Two idle front wheels of a 500 kg indoor machine share one fixed axle. Measure everything from the machine's steering centre plane.

- The axle is held by two upright 8 mm steel plates, whose inner faces are 105 mm out on each side. Their holes will suit the axle.
- Each wheel hub runs from 155 to 205 mm out. It has a ball bearing at each end, 20 mm bore and 14 mm wide, with a spacer between the inner rings. The inner rings are 28.6 mm outside.
- The inner rings must be clamped endwise and the wheel must come off for service.
- Load: 2,000 N upward, at worst all on one wheel, 180 mm out.
- 200 a year.

One bar right across keeps both wheels in line, which two stub axles welded separately would not. I turn it from 30 mm S355 bright bar, 409 mm long.

Each end has a 19.98 mm journal, so the bearings slide on by hand. At its root the load acts 25 mm away: 2,000 N x 25 mm / 783 mm³ = 64 MPa. At the plate's outer face the lever is 67 mm, but the full 30 mm section holds it to 51 MPa.

The shoulder beside the bearing is turned down to 27 mm. It presses on the inner ring, 28.6 mm across, and cannot touch the seal or outer ring.

The journal ends 0.5 mm inside the hub's outer face. A washer and an M8 screw in the tapped end therefore clamp the rings and spacer, not the axle. The bar's middle is left plain and is welded to both plates.

The model, in CadQuery:

```python
"""Front axle."""

import cadquery as cq

BEARINGS = {6201: (12, 18.4, 32, 10), 6003: (17, 22.8, 35, 10), 6204: (20, 28.6, 47, 14), 6206: (30, 40.2, 62, 16)}  # bore, inner ring, outside, width
SLIP = 0.02
FRONT_W = 50
FRONT_IN = 155
AXLE_D = 30

seat, end = BEARINGS[6204][0] - SLIP, FRONT_IN + FRONT_W - 0.5
half = [(seat, end), (seat, FRONT_IN), (27, FRONT_IN), (27, FRONT_IN - 6), (AXLE_D, FRONT_IN - 8)]  # diameter, z
profile = [(0, end), *half, *((d, -z) for d, z in half[::-1]), (0, -end)]

axle = (
    cq.Workplane("XZ")
    .polyline([(d / 2, z) for d, z in profile])
    .close()
    .revolve(360, (0, 0), (0, 1))
    .faces("<Z or >Z")
    .edges()
    .chamfer(0.8)
)
axle = axle.faces(">Z").workplane(origin=(0, 0, end)).hole(8, 20)
axle = axle.faces("<Z").workplane(origin=(0, 0, -end)).hole(8, 20)

result = axle
```
